- Job: stand on the floor and carry a concrete printing arm that turns on a vertical axis. Tilting moment 21 kN m, torque 7,800 N m.
- Datum: floor z = 0, turning axis x = y = 0, x forward.
- Floor: eight M24 anchors at (±308, ±238) and (±226, ±322); 12 mm pins at (300, 295) and (−300, −295).
- Reducer: its 340 mm carrier sits at z 320, with 18 M16 on a 290 circle. Its turning case, 380 across, starts at z 329; the frame turns above z 458.
- Overrun: a buffered pin, 54 across, circles at radius 250, z 344 to 394. Stop it just past 170° either way from −x, at 31 kN from the drive. At full speed the pin's neck, 36 across and held 79 above the buffer's middle, bends at up to 36³ / 6 × 900 MPa / 79 = 89 kN; the pin is then replaced, and the stop must outlast it. An 8 mm gauge pin, let down through the frame at (300, 0), sets the axis to zero.
- Cables: from the reducer's 130 bore to a box seated at z 262, through a 140 opening at (−385, 0); M8 at x −440 and −360, y ±90. Their slack lies inside, on a plate held by four M6 on a 596 circle, the first at 45°. A cable clamp screws up into the tunnel's roof, M8 at (−285, 0), on a face at z 240.
- Wet, dusty hall; 200 a year.

The part is a large hollow shell with feet, so I cast it in ductile iron, open side down over a core, and mill it from below and above.

A drum about 10 mm thick tapers from 592 mm at the floor to 516 near the top. As a plain tube it sees about 10 MPa at 21 kN m, so strength isn't the issue. Four feet, 40 thick and ribbed to the drum, spread the anchors; with the arm over a corner, the worst one pulls 21,000 × √((0.308 / 0.584)² + (0.238 / 0.641)²) = 13.5 kN. Under the carrier the roof is 28 thick, for the M16 threads. A tunnel at the back leads the cables to the box.

The stop is a web 31 wide on a hollow pedestal, backed by a buttress. The pin touches at 180° − asin(42.5 / 250) = 170.2°. The load acts 33 above the web's foot, and the web alone would bear the drive's 31 kN at about 100 MPa. At the 89 kN that bends the pin it would see about 290 MPa, past the 250 at which soft ductile iron yields. But with a plastic modulus of 15,700 mm³ its foot folds only at 15,700 × 250 / 33 = 119 kN, and the buttress holds its back edge as well, so the pin gives way first.

Eight M10 holes take levelling screws, and a reamed 8 hole in the buttress takes a gauge pin that sets the axis to zero.

The model, in CadQuery:

```python
"""Base."""

import math
import cadquery as cq

STOCK = 3
LEAD_IN = 0.8
EDGE_BREAK = 0.3  # round the cut edge of the foot, which a hand meets; the other machined edges are drawn without it
GAUGE_PIN = 8
REDUCER_SEAT, REDUCER_SPIGOT = 320, 340
BASE_TOP, TUNNEL_TOP, TUNNEL_ROOF, FOOT_TOP = 326, 262, 238, 40
DRUM = [(0, -STOCK), (296, -STOCK), (258, 270, 60), (236, 312, 20), (196, 314, 6), (190, BASE_TOP + STOCK), (0, BASE_TOP + STOCK)]
DRUM_ROOM = [(0, -10), (286, -10), (247, 266, 30), (225, 292, 20), (0, 292)]
FOOT = [(115, 235, 10), (240, 110, 10), (345, 205, 40), (345, 295, 30), (280, 360, 30), (190, 360, 40)]
FOOT_HOLES, GUIDE_HOLES = [(308, 238), (226, 322)], [(300, 295), (-300, -295)]
TUNNEL = [(-480, -135, 40), (-200, -135, 20), (-200, 135, 20), (-480, 135, 40)]
CABLE_HOLE = (-385, 0)
CABLE_HOLE_D = 140
STOP_PEDESTAL, STOP_WEB, STOP_BUTTRESS, PEDESTAL_WALL = (271, 122, 150, 336), (260, 72, 31, 396), (300, 36, 110, 436), 12  # middle, depth, width, top
BOTTOM_CIRCLE = 596
BOTTOM_SEAT = 12
PLATE = 3.04


def circle_of(d, count, start=0):
    angles = [math.radians(start + 360 * k / count) for k in range(count)]
    return [(d / 2 * math.cos(a), d / 2 * math.sin(a)) for a in angles]


def oblong(width, height, radius=0, centre=(0, 0)):
    return [(centre[0] + u * width / 2, centre[1] + v * height / 2, radius) for u, v in ((-1, -1), (1, -1), (1, 1), (-1, 1))]


def radius_of(corner):
    return corner[2] if len(corner) > 2 else 0


def rounded(path, outline):
    """A closed wire through corners, each with its radius."""
    points = [complex(*p[:2]) for p in outline]
    for k, (before, p, after) in enumerate(zip(points[-1:] + points, points, points[1:] + points)):
        r = radius_of(outline[k])
        a, b = (before - p) / abs(before - p), (after - p) / abs(after - p)
        half = math.acos(max(-1, min(1, (a * b.conjugate()).real))) / 2
        start = p + a * r / math.tan(half)
        path = path.lineTo(start.real, start.imag) if k else path.moveTo(start.real, start.imag)
        if r:
            middle = p + (a + b) / abs(a + b) * (r / math.sin(half) - r)
            end = p + b * r / math.tan(half)
            path = path.threePointArc((middle.real, middle.imag), (end.real, end.imag))
    return path.close()


def sketch(outline, level):
    return rounded(cq.Workplane("XY", origin=(0, 0, level)), outline).val()


def inset(outline, by):
    """The convex outline moved inward; its radii follow."""
    points, moved = [complex(*p[:2]) for p in outline], []
    turn = math.copysign(1, sum((a.conjugate() * b).imag for a, b in zip(points, points[1:] + points)))
    for before, p, after, corner in zip(points[-1:] + points, points, points[1:] + points, outline):
        a, b = (p - before) / abs(p - before), (after - p) / abs(after - p)
        q = p + 1j * turn * by * (a + b) / (1 + (b / a).real)
        moved.append((q.real, q.imag, max(radius_of(corner) - by, 2)))
    return moved


def slab(outline, start, end, edge=0, draft=1.5):
    """A drafted block: full size at start, with a rounded edge at its end."""
    height, slope = end - start, math.tan(math.radians(draft))
    steps = [(0, 0), (height, height * slope)]
    if edge:
        steps[1:] = [(height - edge + edge * math.sin(a), (height - edge) * slope + edge * (1 - math.cos(a))) for a in map(math.radians, (0, 22.5, 45, 67.5, 90))]
    return cq.Workplane(obj=cq.Solid.makeLoft([sketch(inset(outline, by), start + up) for up, by in steps], True))


def turned(profile):
    """A body of revolution from (radius, level) corners."""
    return rounded(cq.Workplane("XZ"), profile).revolve(360, (0, 0, 0), (0, 1, 0)).rotate((0, 0, 0), (0, 0, 1), 37)


def bore(d, top, floor, spots=((0, 0),)):
    return cq.Workplane("XY", origin=(0, 0, floor)).pushPoints(spots).circle(d / 2).extrude(top - floor)


def blind(d, top, floor, pilot, further, spots):
    """Tapped or reamed holes: the pilot drill goes further than the floor and has a 140 degree point."""
    sense = math.copysign(1, floor - top)
    shoulder = floor + sense * further
    tip = shoulder + sense * pilot / 2 * math.tan(math.radians(20))
    profile = [(0, top), (d / 2, top), (d / 2, floor), (pilot / 2, floor), (pilot / 2, shoulder), (0, tip)]
    hole = cq.Workplane("XZ").polyline(profile).close().revolve(360, (0, 0, 0), (0, 1, 0)).val()
    return cq.Workplane("XY").pushPoints(spots).eachpoint(lambda place: hole.moved(place), True)


FEET, ZERO_1 = [(1, 1), (-1, 1), (-1, -1), (1, -1)], (STOP_BUTTRESS[0], 0)
PEDESTAL, PEDESTAL_TOP = oblong(*STOP_PEDESTAL[1:3], 24, (STOP_PEDESTAL[0], 0)), STOP_PEDESTAL[3]
ANCHORS = [(u * x, v * y) for u, v in FEET for x, y in FOOT_HOLES]  # for M24 x 100
LEVELLING_HOLES = [(u * 268, v * 335) for u, v in FEET] + [(u * 290, v * 195) for u, v in FEET]
CARRIER_1_BOLTS = circle_of(290, 18)
BOX_BOLTS = [p[:2] for p in oblong(80, 180, 0, (CABLE_HOLE[0] - 15, 0))]
BOTTOM_BOLTS = circle_of(BOTTOM_CIRCLE, 4, 45)
CLAMP = (-285, 0)


def base_casting():
    casting = turned(DRUM)
    for u, v in FEET:
        casting = casting.union(slab([(u * x, v * y, r) for x, y, r in FOOT], -STOCK, FOOT_TOP + 2, 6))
        rib = cq.Solid.makeLoft([sketch(oblong(150, 22, 8, (325, 0)), 30), sketch(oblong(22, 12, 5, (255, 0)), 240)], True)
        casting = casting.union(cq.Workplane(obj=rib).rotate((0, 0, 0), (0, 0, 1), math.degrees(math.atan2(v * 1.05, u))))
    casting = casting.union(slab(TUNNEL, -STOCK, TUNNEL_TOP + STOCK, 8))
    casting = casting.union(slab(PEDESTAL, -STOCK, PEDESTAL_TOP, 3))
    for middle, depth, width, top in (STOP_WEB, STOP_BUTTRESS):
        casting = casting.union(slab(oblong(depth, width, 12, (middle, 0)), PEDESTAL_TOP, top))
    return (
        casting
        .cut(turned(DRUM_ROOM))
        .cut(slab(inset(TUNNEL, 10), -10, TUNNEL_ROOF, 6))
        .cut(slab(inset(PEDESTAL, PEDESTAL_WALL), -10, PEDESTAL_TOP - 26, 6))
    )


def milled_base():
    spigot = REDUCER_SPIGOT / 2
    reducer_fit = turned([
        (0, BASE_TOP), (spigot + LEAD_IN, BASE_TOP), (spigot, BASE_TOP - LEAD_IN), (spigot, REDUCER_SEAT), (0, REDUCER_SEAT)])
    box_seat = cq.Workplane("XY", origin=(-408, 0, TUNNEL_TOP)).rect(250, 340).extrude(6).edges("|Z").fillet(26)
    return (
        base_casting()
        # underside
        .cut(cq.Workplane("XY", origin=(-68, 0, 0)).rect(840, 740).extrude(-6))
        .cut(bore(18, TUNNEL_ROOF + 2, TUNNEL_ROOF - 6, [CLAMP]))
        .cut(blind(8, TUNNEL_ROOF + 2, TUNNEL_ROOF + 16, 6.8, 2, [CLAMP]))
        .cut(bore(48, BOTTOM_SEAT, 0, BOTTOM_BOLTS))
        .cut(blind(6, BOTTOM_SEAT, BOTTOM_SEAT - PLATE + 18, 5, 1.6, BOTTOM_BOLTS))
        # reducer seat
        .cut(bore(390, BASE_TOP + 6, BASE_TOP))
        .cut(reducer_fit)
        .cut(bore(130, REDUCER_SEAT, 290))
        .cut(bore(16, REDUCER_SEAT, 287, CARRIER_1_BOLTS))
        # tunnel top
        .cut(box_seat)
        .cut(bore(CABLE_HOLE_D, TUNNEL_TOP, TUNNEL_ROOF - 2, [CABLE_HOLE]))
        .cut(bore(8, TUNNEL_TOP, TUNNEL_ROOF - 6, BOX_BOLTS))
        # feet
        .cut(bore(48, FOOT_TOP + 4, FOOT_TOP, ANCHORS))
        .cut(bore(28, FOOT_TOP, -0.5, ANCHORS))
        .cut(blind(12, 0, 25, 11.8, 0.5, GUIDE_HOLES))
        # gauge pin
        .cut(blind(GAUGE_PIN, STOP_BUTTRESS[3], STOP_BUTTRESS[3] - 14, 7.8, 0.5, [ZERO_1]))
        .cut(bore(10, FOOT_TOP + 2, -7, LEVELLING_HOLES))
    )


base = milled_base()
result = base.newObject(base.faces("<Z").val().outerWire().Edges()).chamfer(EDGE_BREAK)
```
